Four of these hold an air cylinder together, which makes 6,000 a year. Each pulls the rear cap toward the front head, with the barrel clamped between them.

Datum is the head's face against the barrel. The head is tapped 8-32 and takes 8 mm of thread. The barrel is 78 mm long and 32 mm in outside diameter; its axis runs 18.5 mm from the rod's. Beyond it, the rod passes 4.2 mm of cap through a 4.5 mm hole, then enters an 8-32 nut that needs 5.5 mm of thread.

Tightening puts 1.3 kN in each rod. When the piston slams into the cap, up to 1.1 kN more may come on top. The rods stay exposed in dry indoor air.

Adding up the stack gives the length: 8 + 78 + 4.2 + 5.5 = 95.7 mm.

I make it from straight wire and roll the threads. At 6,000 a year this is quick, and it cuts no chips. The wire is 3.6 mm, the pitch diameter of 8-32, because rolling pushes metal out of the roots into crests of 4.15 mm. The shank is then no thicker than it needs to be and clears the barrel by 0.7 mm; the threads clear it by 0.45.

Each end has 12 mm of thread, more than head or nut takes up, so the nut never runs out of thread before the stack is tight. A 0.4 mm chamfer starts each end.

The thread's stress area is about 9 mm². If the whole shock adds to the preload, that makes 2,400 / 9 = 267 MPa, a fair load for bolt steel 23MnB4. Blackening is enough indoors.

The model, in build123d:

```python
"""Tie rod. Wire whose rolled threads stand above the shank.

It stands on its head end, so the head's face against the barrel is at z = 8; the nut end is up.
"""

from build123d import *

LEAD_IN = 0.4  # chamfer on both ends
TUBE_L = 78
CAP_L = 12.7
TIE_D, TIE_THREAD_L = 3.6, 12  # wire at the pitch diameter of 8-32 UNC
TIE_CREST = 4.15  # of the thread as rolled
TIE_IN_HEAD, TIE_IN_NUT = 8, 5.5
SLEEVE_CBORE_DEPTH = 8.5
TIE_L = TIE_IN_HEAD + TUBE_L + CAP_L - SLEEVE_CBORE_DEPTH + TIE_IN_NUT
ON_FLOOR = (Align.CENTER, Align.CENTER, Align.MIN)

with BuildPart() as rod:
    Cylinder(TIE_D / 2, TIE_L, align=ON_FLOOR)
    with Locations((0, 0, 0), (0, 0, TIE_L - TIE_THREAD_L)):
        Cylinder(TIE_CREST / 2, TIE_THREAD_L, align=ON_FLOOR)
    ends = rod.faces().sort_by(Axis.Z)
    chamfer(ends[0].edges() + ends[-1].edges(), LEAD_IN)

result = rod.part
```
